At the lower end of a handle, an upright guide rod has to be joined to a level strut. An operator's hand slides a grip up and down the rod, close above this joint.

From the top face of the part, on the rod's axis: the rod is 12 mm across, stands on that face and has an M6 thread, 14 mm deep, in its end. The strut's axis is 12 mm below the face. The strut is 22 mm across, ends 17 mm from the rod's axis, and has an M10 stud 12.5 mm long. The grip, 30 mm across, comes down to 0.5 mm above the face.

The rod's upper end is held too, so allow 200 N of hand force at the top face, in any sideways direction. Bare or gloved hands touch the part all day, so it must not rust or have sharp edges. We need 60 a year.

Hands would wear through a coating, so the foot is stainless steel 304, turned from bar, 38 mm across and 24 mm high. It is wider than the grip, so the hand rests against it and not on the gap. The lower edge has a 4 mm radius and the upper a 1 mm chamfer. The flat for the strut cuts right through that chamfer, though, and alone it would leave a square edge 11.8 mm long on the top face, where the hand rests. So that edge has a 1 mm chamfer too, which ends level with the top of the strut.

The rod is held by an M6 countersunk screw from below, through the full height. Its head sits flush.

The strut meets a flat milled 17 mm from the axis, which gives its shoulder a square seat. An M10 thread, 15 mm deep, lies at mid-height. The two fastenings cross, so the lengths matter: the stud ends 4.5 mm from the axis and the M6 screw has a 3 mm radius, which leaves 1.5 mm between them.

200 N at the top face bends the stud with up to 3.4 N m and twists it with up to 2.4 N m, which a tightened M10 holds. But the start of the thread decides which way the foot points once it is tight, and nothing in the thread brings the rod upright. So the foot is tightened on the strut before the strut is welded to the handle, and the two are turned together until the rod's hole is upright. After welding, the foot comes off again, because the handle's lower clamp has to slide on over the strut. It goes back to the same angle only if the strut's shoulder is kept free of paint: 0.05 mm there would turn the foot by 12 degrees. The strut's designer is therefore asked to have the shoulder masked for painting. Each foot is marked to go back on its own strut, because the next one's thread starts elsewhere.

The part in FreeCAD (millimetres):

```python
"""Grip foot."""

import math
import FreeCAD as App
import Part
from FreeCAD import Vector

XN = Vector(-1, 0, 0)
UP = Vector(0, 0, 1)
PITCH = {4: 0.7, 5: 0.8, 6: 1, 8: 1.25, 10: 1.5, 12: 1.75, 16: 2}
CLEAR = {4: 4.5, 5: 5.5, 6: 6.6, 8: 9, 10: 11, 12: 13.5, 16: 17.5}
SINK = 2.24  # ISO 10642 head, in screw diameters
DRILL_POINT = 118


def plain(at, along, d, depth, **more):
    return dict(at=at, along=along, d=d, depth=depth, **more)


def tapped(at, along, m, depth):
    lead = PITCH[m]
    return plain(at, along, round(m - lead, 1), depth + 3 * lead, tap=m, tap_depth=depth)


def sunk(at, along, m, depth):
    return plain(at, along, CLEAR[m], depth, countersink=round(SINK * m, 2))


GRIP_FOOT_D, GRIP_FOOT_H, GRIP_FOOT_FLAT, GRIP_FOOT_EDGE = 38, 24, 17, 1
GRIP_FOOT_HOLES = [
    sunk(Vector(0, 0, -GRIP_FOOT_H), UP, 6, GRIP_FOOT_H + 1),
    tapped(Vector(GRIP_FOOT_FLAT, 0, -GRIP_FOOT_H / 2), XN, 10, 15),
]


def section(points, y=0):
    corners = [Vector(x, y, z) for x, z in points]
    return Part.Face(Part.makePolygon(corners + corners[:1]))


def drill(shape, holes):
    """Drilled, tapped and countersunk holes; threads at their major diameter."""
    for h in holes:
        r, deep = h["d"] / 2, h["depth"]
        point = r / math.tan(math.radians(DRILL_POINT / 2))
        wall = [(r, -1)]
        if "tap" in h:
            wall = [(h["tap"] / 2, -1), (h["tap"] / 2, h["tap_depth"]), (r, h["tap_depth"])]
        if "countersink" in h:
            wall = [(h["countersink"] / 2 + 1, -1), (r, h["countersink"] / 2 - r)]
        profile = section([(0, -1), *wall, (r, deep), (0, deep + point)])
        tool = profile.revolve(Vector(0, 0, 0), UP, 360)
        tool.Placement = App.Placement(h["at"], App.Rotation(UP, h["along"]))
        shape = shape.cut(tool)
    return shape


foot = Part.makeCylinder(GRIP_FOOT_D / 2, GRIP_FOOT_H, Vector(0, 0, -GRIP_FOOT_H))
foot = foot.makeFillet(4, [e for e in foot.Edges if abs(e.CenterOfMass.z + GRIP_FOOT_H) < 1e-6])
foot = foot.makeChamfer(GRIP_FOOT_EDGE, [e for e in foot.Edges if abs(e.CenterOfMass.z) < 1e-6])

# the flat cuts away the turned chamfer, so its top edge gets its own
flat = section([
    (GRIP_FOOT_FLAT - GRIP_FOOT_EDGE - 1, 1),
    (GRIP_FOOT_FLAT, -GRIP_FOOT_EDGE),
    (GRIP_FOOT_FLAT, -GRIP_FOOT_H - 1),
    (GRIP_FOOT_D, -GRIP_FOOT_H - 1),
    (GRIP_FOOT_D, 1),
], -GRIP_FOOT_D / 2)
foot = foot.cut(flat.extrude(Vector(0, GRIP_FOOT_D, 0)))

foot = drill(foot, GRIP_FOOT_HOLES)

result = foot.removeSplitter()
Part.show(result)
```
